A tablet on a massage robot rides on two parallel bars that swing up and down. This is the upper one. Hands hold the arm while it moves, so no finger may get between the bars.

Datum: the pin at the tablet's end; "down" is toward the lower bar.

- End pins: 5 mm, 314 mm apart, fixed in blocks 30.4 mm thick that enter the bar. The bar turns on them.
- Gas spring pin: 5 mm, 60 mm along and 6 mm down, fixed in this bar.
- Lower bar: 36 mm wide; its edges rise 18.8 mm above its own pins.
- The lines of pins are 38 mm apart at the lowest position. The lift must stop where they are 29.6 mm apart.
- Up to 350 N at any pin.
- 300 a year.

The section is the same all along, so the bar is sawn from a 6063-T6 extrusion, and every feature along it costs nothing extra.

It is a channel 40 mm wide. Skirts reach 20.5 mm down from the pins. With the lower bar's 18.8 mm that makes 39.3 mm, so even at 38 mm spacing they overlap by 1.3 mm. The play beside the lower bar is 0.3 mm, too little for a finger.

A ledge inside, 10.8 mm down, meets the lower bar's edges at 10.8 + 18.8 = 29.6 mm. It is the upper stop.

Above the ledge the sides are 4.5 mm thick and stand 31 mm apart, for the 30.4 mm blocks. There 350 N on a pin presses with only 8 MPa. End holes are 5.1 mm to turn; the gas spring's is reamed 0.02 mm under size to grip. The ends are bevelled at 35°.

CAD program (CadQuery, mm):

```python
"""Upper support bar, drawn upside down: from the pin at the tablet's end, x runs along the bar and z down toward the lower bar."""

import math
import cadquery as cq

BAR = 314
BAR_WIDTH = 36
BAR_WALL = 2.5
BAR_WEB = 8
BAR_END = 8
BAR_MITRE = 35
BAR_PIN = 5
UPPER_BAR_WIDTH, BAR_LEDGE, BAR_SKIRT, SKIRT_PLAY = 40, 10.8, 20.5, 0.3  # the upper bar's skirts lap the lower bar over the whole lift, so no finger gets between
GAS_PIN = 60
GAS_INSET = 6
DOWEL_PRESS = 0.02  # a dowel's hole is reamed this much under size


def tan(degrees):
    return math.tan(math.radians(degrees))


def channel(width, bottom):
    """A cutter for the open side of the bar, from bottom up past the skirts."""
    return (
        cq.Workplane("XY", origin=(BAR / 2, 0, bottom))
        .box(BAR + 60, width, BAR_SKIRT + 1 - bottom, centered=(True, True, False))
    )


width = UPPER_BAR_WIDTH
low, high = -BAR_WEB, BAR_SKIRT

# The side view, with its mitred ends
bar = (
    cq.Workplane("XZ")
    .polyline([
        (-BAR_END + low * tan(BAR_MITRE), low),
        (BAR + BAR_END - low * tan(BAR_MITRE), low),
        (BAR + BAR_END - high * tan(BAR_MITRE), high),
        (-BAR_END + high * tan(BAR_MITRE), high),
    ])
    .close()
    .extrude(width / 2, both=True)
    .faces("<Z").edges("|X").fillet(2)
    .cut(channel(BAR_WIDTH - 2 * BAR_WALL, BAR_WALL - BAR_WEB))
    .cut(channel(BAR_WIDTH + 2 * SKIRT_PLAY, BAR_LEDGE))
)

# For the two end pins, and for the gas spring's
result = (
    bar.copyWorkplane(cq.Workplane("XZ", origin=(0, -width / 2, 0)))
    .pushPoints([(0, 0), (BAR, 0)])
    .hole(BAR_PIN + 0.1)
    .pushPoints([(GAS_PIN, GAS_INSET)])
    .hole(BAR_PIN - DOWEL_PRESS)
)
```
